- A drone's folding arm swings sideways between two flat plates. This part stops the arm at the end of its swing and holds it there against lift.
- Arm: tube of 25 mm outside diameter, its axis midway between the plates. The plates' inner faces are 30 mm apart.
- Two round spacers of 5 mm diameter cross the gap on the side away from the approaching tube, 16.6 and 23.4 mm from its axis. They take the force of the plates' screws.
- Load: 129 N from the tube toward the upper plate at full thrust.
- The tube must enter and leave by hand, many times, without being scratched. A separate lock keeps it in.
- Outdoors, with dust and drizzle.
- 960 a year.

The tube has to slide in and rest with little play, and a separate lock retains it. So this is an open C and not a snap.

Acetal slides well on the tube and doesn't mark it. The profile is constant, so it is milled from slab, 10 mm thick, and the spacer holes are drilled in a jig.

- Seat: 25.1 mm, 0.1 mm over the tube. The lips run 7.5 mm past the axis and flare by 1.2 mm each to guide the tube in.
- Jaws: only 2.45 mm thick at the top of the seat, but flat on the plates. They are squeezed, not bent. Each jaw is curved to the tube only behind the axis, and its lip is flat, so at most 12.5 × 10 mm bears: 129 N over that is 1 MPa, and acetal yields at about 60 MPa.
- Spacers: each stands in a cell between webs about 1.5 mm thick and passes 5.1 mm holes. The screws clamp metal, so the plastic can't creep and loosen them.
- Two 4 mm holes lighten the corners behind the seat.

CAD program (CadQuery, mm):

```python
"""Arm clip. The tube runs along z and swings in from -x. Both jaws lie flat on the plates, which carry the rotor's lift."""

import cadquery as cq

BOTH = (1, -1)
TUBE_D = 25
SLIP = 0.1
GAP = 30
CLIP_T, CLIP_WEB, CLIP_FLARE, CLIP_LIP, CLIP_POST, CLIP_BOLTS = 10, 1.5, 1.2, 7.5, 27.5, (16.6, 23.4)
CLIP_HOLE = 5.1
CLIP_EYES = 4, [(10.4, s * 11.6) for s in BOTH]  # keep the clip's walls even

seat, cell = (TUBE_D + SLIP) / 2, CLIP_BOLTS[1] - CLIP_BOLTS[0] - CLIP_WEB
mouth = [(0, seat), (-CLIP_LIP / 2, seat), (-CLIP_LIP, seat + CLIP_FLARE)]
bolts = [(t, 0) for t in CLIP_BOLTS]

# each spacer stands in a cell between two webs
cells = (
    cq.Workplane("XY")
    .pushPoints(bolts)
    .rect(cell, GAP - 2 * CLIP_WEB)
    .extrude(CLIP_T / 2, both=True)
    .edges("|Z")
    .fillet(1.6)
)

clip = (
    cq.Workplane("XY")
    .center((CLIP_POST - CLIP_LIP) / 2, 0)
    .rect(CLIP_LIP + CLIP_POST, GAP)
    .extrude(CLIP_T / 2, both=True)
    .cut(cq.Workplane("XY").circle(seat).extrude(CLIP_T / 2, both=True))
    .cut(
        cq.Workplane("XY")
        .polyline(mouth + [(x, -y) for x, y in reversed(mouth)])
        .close()
        .extrude(CLIP_T / 2, both=True)
    )
    .cut(cells)
    .cut(cq.Workplane("XY").pushPoints(CLIP_EYES[1]).circle(CLIP_EYES[0] / 2).extrude(CLIP_T / 2, both=True))
    .cut(cq.Workplane("XZ").pushPoints(bolts).circle(CLIP_HOLE / 2).extrude(GAP, both=True))
)

result = clip
```
